Each drive wheel of a warehouse robot hangs on a swinging arm; 2,000 arms a year. Take the wheel's axle as zero. The arm swings on a 16 mm pin, 155 mm ahead and 19 below, in a flanged bush 18 outside and 17 long. It carries a gearbox with a 50 mm pilot and M5 threads on a 70 mm circle. A spring of 22 mm diameter presses down on it 100 mm behind, at 5 mm above the axle, round an upright 10 mm rod. A rubber stop on that rod ends 27 mm below the axle, and the wheel must be free to drop 8 mm and rise 8 mm.

A leaf 15 x 3 mm links both arms. Its underside crosses 65 mm behind and 10.4 above, tilted 8° toward the pin, and is clamped there. The frame's face and the wheel's leave 23.5 mm between them. Hard bumps bring 2.1 kN at the rod, through a polyurethane sleeve on it, 16 mm across and of 60 Shore D, that ends 18.5 mm above the axle.

The arm is a flat plate with all its joints in one plane, so I laser-cut it from S235 and face it to 19 mm. That supports the bush and leaves running room on both sides. Gearbox seat and bush seat are cut in one set-up, which keeps wheel and pivot parallel.

Round the 50 mm seat the plate is 62 mm high. A 2.1 kN bump gives 2,100 × 100 = 210 Nm there; on 19 × (62³ − 50³)/(6 × 62) = 5,790 mm³ that is 36 MPa.

An 8 mm wheel drop moves the tail 8 × 255/155 = 13 mm, so its underside lies 14 mm above the lower stop and the tail is 16 mm high. The tail also swings forward as it rises. Its rod hole is therefore 14 mm across and set 0.6 mm back. By itself that leaves the bump sleeve a rim only 1 mm wide: 2,100 N on π/4 × (16² − 14²) = 47 mm² is 45 MPa, which crushes the sleeve's end into the hole. I therefore ask the spring rod's designer for a steel washer 10.5 x 22 x 2 mm, as wide as the spring, on the rod between the tail and the spring; the sleeve's end then bears on π/4 × (16² − 10.5²) = 114 mm², at 18 MPa. The tail's top lies 3 mm above the axle, so that the washer brings the spring's seat to 5 mm and the sleeve keeps its length. Where the tail steps up to the leaf, 14 mm ahead of the rod, a bump gives 2,100 × 14 = 29 Nm on 19 × 16²/6 = 811 mm³, or 36 MPa. A 2 mm deep notch, tilted 8°, locates the leaf over an M6 thread.

The part in CadQuery (millimetres):

```python
"""Rocker, the wheel's swinging arm. X points forward and Y up from the wheel's axle.
ROCKER_PIVOT_Z and TAIL_Z are heights above the floor, which lies WHEEL_R below the axle."""

import math
import cadquery as cq


def sin(degrees):
    return math.sin(math.radians(degrees))


def cos(degrees):
    return math.cos(math.radians(degrees))


PITCH = {3: 0.5, 4: 0.7, 5: 0.8, 6: 1, 8: 1.25, 10: 1}  # ISO 261: coarse, and M10 fine
CLEAR = {3: 3.4, 4: 4.5, 5: 5.5, 6: 6.6, 8: 9}  # ISO 273 medium
LEAD_IN = 0.5
WELL_X = 82
WHEEL_R = 75
MOTOR_PILOT = 50
MOTOR_PCD = 70
ROCKER_T = 19
ROCKER_HALF = 31
ROCKER_PIVOT_X = 155
ROCKER_PIVOT_Z = 56
ROCKER_BOSS = 14
SPRING_X = -100
TAIL_Z = (62, 78)  # a washer 2 thick lies on the tail, bridges the rod's hole and seats the spring at 80
ROD_HOLE = 14
ROD_HOLE_BACK = 0.6  # the hole lies behind the rod's axis, since the rocker's tail swings forward as it rises
BAR_ARM = 222
BAR_TILT = 8
BAR_W = 15
BAR_H = 3
BAR_NOTCH = 2
PIN_D = 16


def bar_point(u, w):
    """The x and height of a point u along the tilted bar and w above its seat."""
    u, w = u - BAR_ARM, w - BAR_H / 2
    return (ROCKER_PIVOT_X + u * cos(BAR_TILT) + w * sin(BAR_TILT),
            ROCKER_PIVOT_Z - u * sin(BAR_TILT) + w * cos(BAR_TILT))


def blind_threads(body, plane, d, depth):
    thread = cq.Workplane(plane).circle(d / 2).extrude(-depth)
    drill = cq.Workplane(plane).circle((d - PITCH[d]) / 2).extrude(-(depth + 3 * PITCH[d]))
    return body.cut(thread).cut(drill)


def outline(points):
    """A closed polygon of (x, y, corner radius)."""
    arcs = []
    for before, (x, y, radius), after in zip(points[-1:] + points[:-1], points, points[1:] + points[:1]):
        corner = cq.Vector(x, y)
        back = (cq.Vector(*before[:2]) - corner).normalized()
        ahead = (cq.Vector(*after[:2]) - corner).normalized()
        reach = radius / math.tan(back.getAngle(ahead) / 2)
        arcs.append([(corner + way * reach).toTuple()[:2] for way in (back, ahead)])

    shape = cq.Workplane("XY").moveTo(*arcs[0][1])
    for start, end in arcs[1:] + arcs[:1]:
        shape = shape.lineTo(*start).tangentArcPoint(end, relative=False)
    return shape.close()


seat_x, seat_z = bar_point(0, 0)
BAR_SEAT = cq.Plane(
    origin=(seat_x, seat_z - WHEEL_R, ROCKER_T / 2),
    xDir=(cos(BAR_TILT), -sin(BAR_TILT), 0),
    normal=(sin(BAR_TILT), cos(BAR_TILT), 0),
)
ROD_PLACE = cq.Plane(
    origin=(SPRING_X - ROD_HOLE_BACK, TAIL_Z[1] - WHEEL_R, ROCKER_T / 2),
    xDir=(1, 0, 0),
    normal=(0, 1, 0),
)


def rocker_outline():
    tail, nose, belly, back = SPRING_X - 14, ROCKER_PIVOT_X + ROCKER_BOSS, WHEEL_R - ROCKER_HALF, WHEEL_R + ROCKER_HALF
    front, rear = [bar_point(u, BAR_NOTCH) for u in (13, -13)]
    points = [
        (tail, TAIL_Z[0], 2),
        (-72, TAIL_Z[0], 10),
        (-36, belly, 10),
        (36, belly, 20),
        (WELL_X, belly + 4, 60),
        (nose, ROCKER_PIVOT_Z - ROCKER_BOSS - 1, 13),
        (nose, ROCKER_PIVOT_Z + ROCKER_BOSS - 2, 13),
        (36, back, 20),
        (-36, back, 20),
        (*front, 6),
        (*rear, 3),
        (rear[0] - 6, TAIL_Z[1], 4),
        (tail, TAIL_Z[1], 2),
    ]
    return outline([(x, z - WHEEL_R, r) for x, z, r in points])


rocker = rocker_outline().extrude(ROCKER_T)

# reamed holes for the motor and the pivot, with a lead-in at both faces
rocker = (
    rocker.faces(">Z").workplane(origin=(0, 0, 0))
    .hole(MOTOR_PILOT)
    .pushPoints([(ROCKER_PIVOT_X, ROCKER_PIVOT_Z - WHEEL_R)])
    .hole(PIN_D + 2)
    .edges("%CIRCLE").filter(lambda e: e.IsClosed())
    .chamfer(LEAD_IN)
)

# the motor's screws
rocker = rocker.cut(
    cq.Workplane("XY").polarArray(MOTOR_PCD / 2, 45, 360, 4).circle(CLEAR[5] / 2).extrude(ROCKER_T)
)

# the spring's rod
rocker = rocker.cut(cq.Workplane(ROD_PLACE).circle(ROD_HOLE / 2).extrude(TAIL_Z[0] - TAIL_Z[1]))

# the notch that locates the anti-roll bar
rocker = rocker.cut(cq.Workplane(BAR_SEAT).box(BAR_W, ROCKER_T, BAR_H, centered=(True, True, False)))
rocker = blind_threads(rocker, BAR_SEAT, 6, 12)

result = rocker
```
